A walking robot's nose has two upright 15 mm plates, one behind the other, and this piece ties their side wings together. The wings' facing sides are 305 mm apart and 63 mm high, and stand on a 12 mm deck. Through each wing come two countersunk M6 × 30 screws, one 32 mm above the other about mid-height, pointing fore and aft into the piece. When the robot hangs from a crane, the deck presses up against the piece's lower edge with up to 1.7 kN, 120 mm from the rear wing. A lifting ring stands 21 mm to one side of the line of the screws. The robot works indoors. Each has four of these, so eight are needed a year.

The piece is a short beam between two plates, loaded on its edge. 6061-T6 plate, 15 mm thick and cut to 63 × 305 mm, needs no shaping beyond its threads; flat bar is not stocked 63 mm wide.

It is 63 mm high, the full height of the wings, so the deck bears on its lower edge. The pull gives 1.7 kN × 185 × 120 / 305 = 124 N·m. On a section of 15 × 63 mm (9,920 mm³) that is 12 MPa.

The threads set the thickness rather than the load: 15 mm leaves 4.5 mm of metal on each side of an M6, and 13 mm of air to the lifting ring. The screws reach 15 mm into the piece, so each end has two threads 18 mm deep, cut in a jig to keep the 32 mm pitch.

The model, in build123d:

```python
"""Wing rib, drawn lying on its side: its height runs along x, its length along y, and its thickness down from z = 0."""

from build123d import *

COARSE = {3: 0.5, 4: 0.7, 5: 0.8, 6: 1, 8: 1.25, 10: 1.5, 12: 1.75, 16: 2}
TAP_DRILL = {3: 2.5, 4: 3.3, 5: 4.2, 6: 5, 8: 6.8, 12: 10.2, 16: 14}
RING_T = 15
RING_SPAN = 320
WING_H = 63
RIB_T = 15
RIB_HOLES = 32
BAR_L = RING_SPAN - RING_T
DOWN = (Align.CENTER, Align.CENTER, Align.MAX)


def facing(at, way):
    """A place whose z points the given way."""
    return Location(Plane(at, z_dir=way))


def bore(d, depth):
    """A flat-bottomed hole into the face at the present locations."""
    Cylinder(d / 2, depth, align=DOWN, mode=Mode.SUBTRACT)


def tapped(m, depth):
    """A blind thread, drilled three pitches deeper."""
    bore(m, depth)
    bore(TAP_DRILL[m], depth + 3 * COARSE[m])


RIB_END_HOLES = [((i * RIB_HOLES / 2, j * BAR_L / 2, -RIB_T / 2), (0, j, 0)) for i in (-1, 1) for j in (-1, 1)]

with BuildPart() as rib:
    Box(WING_H, BAR_L, RIB_T, align=DOWN)
    with Locations(*[facing(*hole) for hole in RIB_END_HOLES]):
        tapped(6, 18)

result = rib.part
```
